Between the iron body of a DN80 water valve and its turning disc goes a replaceable liner that must seal the disc, the stem and both pipe flanges at 16 bar and up to 85 °C. The body offers a rib 28 mm wide with a 103 mm bore, inside recesses of 117 mm, and the flanges close to 46 mm; the disc's rim is a sphere of 79.2 mm, its 22 mm hub has flat ends 37.6 mm above and below the centre, and the stem through them is 16 mm above and 14 mm below. We need 3,000 a year, and a fitter must be able to fold each one in by hand.

EPDM of about 70 Shore A stands hot water and still folds. Compression moulding makes the U section, with side cores that form the outer channel and the stem holes.

The channel fits the rib, so the liner cannot slide out with the flow. The bore is 78 mm over a band 14 mm wide, which the disc squeezes by 0.6 mm a side; beyond the band it widens to 86.5 mm, so most of the disc's rim rubs only near shut. Flats 37 mm from the centre meet the hub's ends with the same 0.6 mm squeeze.

The stem holes are 0.6 mm undersize and grip the stem. The free width is 50 mm, so each face stands 2 mm proud and is pressed from 11 to 9 mm thick by the pipe flange. A round bead near the rim adds a second sealing line. The outside is 114 mm, leaving 1.5 mm all round for the rubber to spread.

The model, in CadQuery:

```python
"""Seat. A liner of U section; its faces stand proud of the body and seal on the pipe flanges."""

import math

import cadquery as cq

RIB_D, RIB_W, RIB_CHAMFER = 103, 28, 1  # the seat wraps round this rib
NECK_BUSH = (16, 20, 20)
FOOT_BUSH = (14, 18, 15)
SEAT_BORE, SEAT_BAND, SEAT_MOUTH, SEAT_LAND_D, SEAT_D, SEAT_W = 78, 14, 86.5, 101, 114, 50  # the pipe flanges squeeze its width to the face to face
BEAD_R, FACE_GROOVE = 2.5, 1
HUB_FLAT, HUB_PAD_D = 37, 28  # the seat's flats under the disc's hub
STEM_GRIP = 0.6  # by which the seat's holes are smaller than the stem
STEM_D, FOOT_D = NECK_BUSH[0], FOOT_BUSH[0]

rib, face, rim = RIB_W / 2, SEAT_W / 2, SEAT_D / 2
bead = face - BEAD_R
bead_foot = rim - BEAD_R - math.sqrt(BEAD_R**2 - (BEAD_R - FACE_GROOVE) ** 2)  # where the bead meets the groove's floor

pad = (
    cq.Workplane("XZ")
    .polyline([(0, HUB_FLAT), (HUB_PAD_D / 2, HUB_FLAT), (HUB_PAD_D / 2 + 7, HUB_FLAT + 6), (0, HUB_FLAT + 6)])
    .close()
    .revolve(360, (0, 0, 0), (0, 1, 0))
)

# half of the liner, then its mirror image
seat = (
    cq.Workplane("XY")
    .moveTo(SEAT_BORE / 2, 0)
    .lineTo(RIB_D / 2, 0)
    .lineTo(RIB_D / 2, rib - RIB_CHAMFER)
    .lineTo(RIB_D / 2 + RIB_CHAMFER, rib)
    .lineTo(rim, rib)
    .lineTo(rim, bead)
    .threePointArc((rim - BEAD_R, face), (bead_foot, face - FACE_GROOVE))
    .lineTo(SEAT_LAND_D / 2 + FACE_GROOVE, face - FACE_GROOVE)
    .lineTo(SEAT_LAND_D / 2, face)
    .lineTo(SEAT_MOUTH / 2, face)
    .lineTo(SEAT_BORE / 2, SEAT_BAND / 2)
    .close()
    .revolve(360, (0, 0, 0), (0, 1, 0))
    .faces(">Y")
    .edges(cq.selectors.RadiusNthSelector(0))
    .fillet(1)
    .mirror("XZ", union=True)
)

seat = seat.union(pad).union(pad.mirror("XY"))
seat = seat.cut(cq.Workplane("XY").circle((STEM_D - STEM_GRIP) / 2).extrude(rim))
seat = seat.cut(cq.Workplane("XY").circle((FOOT_D - STEM_GRIP) / 2).extrude(-rim))

result = seat
```
